Main upright plate of a carriage that runs along a beam and carries a vertical arm. Zero is where the arm's centreline crosses the beam's guide; u forward along the beam, v up.
- Behind, beam guide blocks at u = -41 and 72, v = 0: M4 on 26 x 26.
- In front, arm guide blocks at u = 0, v = 20 and 205: M5 on 32 x 32.
- A 60 mm square gearhead passes through at u = 99, v = 175. Its housing, in front, takes M6 at u = 91 and 130, v = 128 and 222.
- A deck butts on behind: M6 at v = 130, u = -61, -6, 34, 69.
- Shelf behind: M5 at v = 221, u = -51, 44, 106.
- M8x1 sensors: (-58, 63), (-46, 95), (-30, 113).
- Cover: M5 in front at u = 84, v = 45 and 90; M4 in the front edge at (103, 33) and (172, 191), 12 mm behind the face on the arm's side.
- Loads: 600 N from the belt, 310 N m from the arm in an emergency stop.
- 300 a year.

Nearly everything on this carriage meets here, so one flat plate that keeps both guides square is worth more than a welded frame. It is milled from 6061-T6 plate, 243 x 267 mm, and anodised.

The loads are modest: 310 N m over the 185 mm between the arm's blocks is about 1.7 kN. Screws set the thickness. The gearhead housing needs blind M6 threads 15 mm deep, and the drill's point runs to about 19 mm, so the plate is 20 mm.

The two guides are screwed on from opposite faces. Each set of heads is counterbored, 5 mm deep for M4 and 6 mm for M5, so neither stands in the way of what sits on that side. The gearhead gets a 64 mm square opening, 2 mm clear all round, because its housing locates it.

The lower front corner, where nothing is fastened, is cut away along a slant. The two cover threads in the front edge are drilled in a jig afterwards.

CAD program (CadQuery, mm):

```python
"""Saddle, drawn where it stands in the robot: u = -356 - y and v = z - 445; its face toward the beam is x = -71, toward the arm x = -51."""

import math
import cadquery as cq

PITCH = {4: 0.7, 5: 0.8, 6: 1}
CLEAR = {4: 4.5, 5: 5.5, 6: 6.6}
COUNTERBORE = {4: 8, 5: 10, 6: 11}
HG20 = dict(total=30)
EG20 = dict(holes=(32, 32))
EG15 = dict(total=24, holes=(26, 26))
PEDESTAL_TOP = 286
BEAM_H = 90
BEAM_TOP = PEDESTAL_TOP + BEAM_H
RAIL_BAR_T = 8
RAIL_BAR_SKIM = 1
SHOULDER_H = 3
SEAT_Z = BEAM_TOP + RAIL_BAR_T - RAIL_BAR_SKIM - SHOULDER_H
IDLER_D = 50
IDLER_Y = -45
BELT_BACK = IDLER_D / 2 - IDLER_Y
FRAME = 60
LIFT_BLOCK_SCREWS = [(x, y) for x in (-47, 47) for y in (-8, 31)]
BELT_STANDOFF = 13
PLATE_T = 15
PLATE_UNDER = SEAT_Z + HG20["total"]
PLATE_TOP = PLATE_UNDER + PLATE_T
CROSS_X = (-165, -95)
CROSS_H = 120
CROSS_TOP = PLATE_TOP + CROSS_H
SIDE_RAIL_Z = 445
SADDLE_X = (CROSS_X[1] + EG15["total"], CROSS_X[1] + EG15["total"] + 20)
SADDLE_Y, SADDLE_Z, SADDLE_STEP = (-528, -285), (424, 691), (-459, 513, 578)
CROSS_BLOCK_YS, LIFT_BLOCK_ZS = (-428, -315), (465, 650)
DECK_Z = (CROSS_TOP + EG15["total"], CROSS_TOP + EG15["total"] + 12)
LIFT_DRIVE_Z = 620
DECK_SCREWS = [(y, sum(DECK_Z) / 2) for y in (-425, -390, -350, -295)]
SHELF_SCREWS = [(666, y) for y in (-462, -400, -305)]
COVER_R = 9
COVER_FRONT_SCREWS = [(-63, SADDLE_Y[0], 636), (-63, SADDLE_STEP[0], 478)]
STAY_SCREWS = [(-440, z) for z in (490, 535)]
CROSS_SENSOR = (-298, 508)
LIFT_SENSORS = [(-310, 540), (-326, 558)]  # each in a lane of its own
ARM_D = 32
ARM_Y = -356
ARM_FRONT = ARM_Y - ARM_D / 2
LIFT_BELT_Y = ARM_FRONT - BELT_STANDOFF
LIFT_DRIVE_Y = LIFT_BELT_Y - BELT_BACK


def block_holes(middles, rail):
    """The screws of rail blocks, from their middles (along, across)."""
    along, across = rail["holes"]
    return [(u + i * along / 2, v + j * across / 2) for u, v in middles for i in (-1, 1) for j in (-1, 1)]


def cleared(body, plane, points, size, sunk):
    """Counterbored clearance holes through the body."""
    return body.copyWorkplane(plane).pushPoints(points).cboreHole(CLEAR[size], COUNTERBORE[size], sunk)


def tapped(body, plane, points, size, depth):
    """Blind tapped holes: the thread, then the core drilled three pitches deeper to a point."""
    core, end = size - PITCH[size], depth + 3 * PITCH[size]
    point = core / 2 * math.tan(math.radians(20))
    cutter = (
        cq.Workplane("XZ")
        .polyline([(0, 0), (size / 2, 0), (size / 2, -depth), (core / 2, -depth), (core / 2, -end), (0, -end - point)])
        .close()
        .revolve(360, (0, 0), (0, 1))
        .val()
    )
    return body.copyWorkplane(plane).pushPoints(points).cutEach(lambda loc: cutter.moved(loc), True)


def make_saddle():
    back, face = SADDLE_X
    (front, rear), (low, high), (step, knee, chin) = SADDLE_Y, SADDLE_Z, SADDLE_STEP
    right = cq.Workplane("YZ", origin=(face, 0, 0))  # points are (y, z)
    left = cq.Workplane("ZY", origin=(back, 0, 0))  # points are (z, y)

    # The front of the arm carriage seen along x
    p = (
        cq.Workplane("YZ", origin=(back, 0, 0))
        .polyline([(rear, low), (rear, high), (front, high), (front, chin), (step, knee), (step, low)])
        .close()
        .extrude(face - back)
    )
    p = p.edges("|X").edges("<Y").fillet(COVER_R)
    p = p.edges(cq.selectors.NearestToPointSelector(((back + face) / 2, step, knee))).fillet(18)
    p = p.edges("|X").edges("<Z").edges("<Y").fillet(COVER_R)

    # Window for the lift drive
    window = (
        cq.Workplane("YZ", origin=(back, LIFT_DRIVE_Y, LIFT_DRIVE_Z))
        .rect(FRAME + 4, FRAME + 4)
        .extrude(face - back)
        .edges("|X")
        .fillet(7)
    )
    p = p.cut(window)

    p = cleared(p, right, block_holes([(y, SIDE_RAIL_Z) for y in CROSS_BLOCK_YS], EG15), 4, 5)
    p = cleared(p, left, block_holes([(z, ARM_Y) for z in LIFT_BLOCK_ZS], EG20), 5, 6)
    p = cleared(p, right, DECK_SCREWS, 6, 7)
    p = tapped(p, right, [(LIFT_DRIVE_Y - y, LIFT_DRIVE_Z + x) for x, y in LIFT_BLOCK_SCREWS], 6, 15)
    p = tapped(p, right, STAY_SCREWS, 5, 12)
    p = p.copyWorkplane(right).pushPoints([CROSS_SENSOR, *LIFT_SENSORS]).hole(8)
    p = tapped(p, left, SHELF_SCREWS, 5, 10)
    for x, y, z in COVER_FRONT_SCREWS:
        p = tapped(p, cq.Workplane("XZ", origin=(0, y, 0)), [(x, z)], 4, 10)
    return p


result = make_saddle()
```
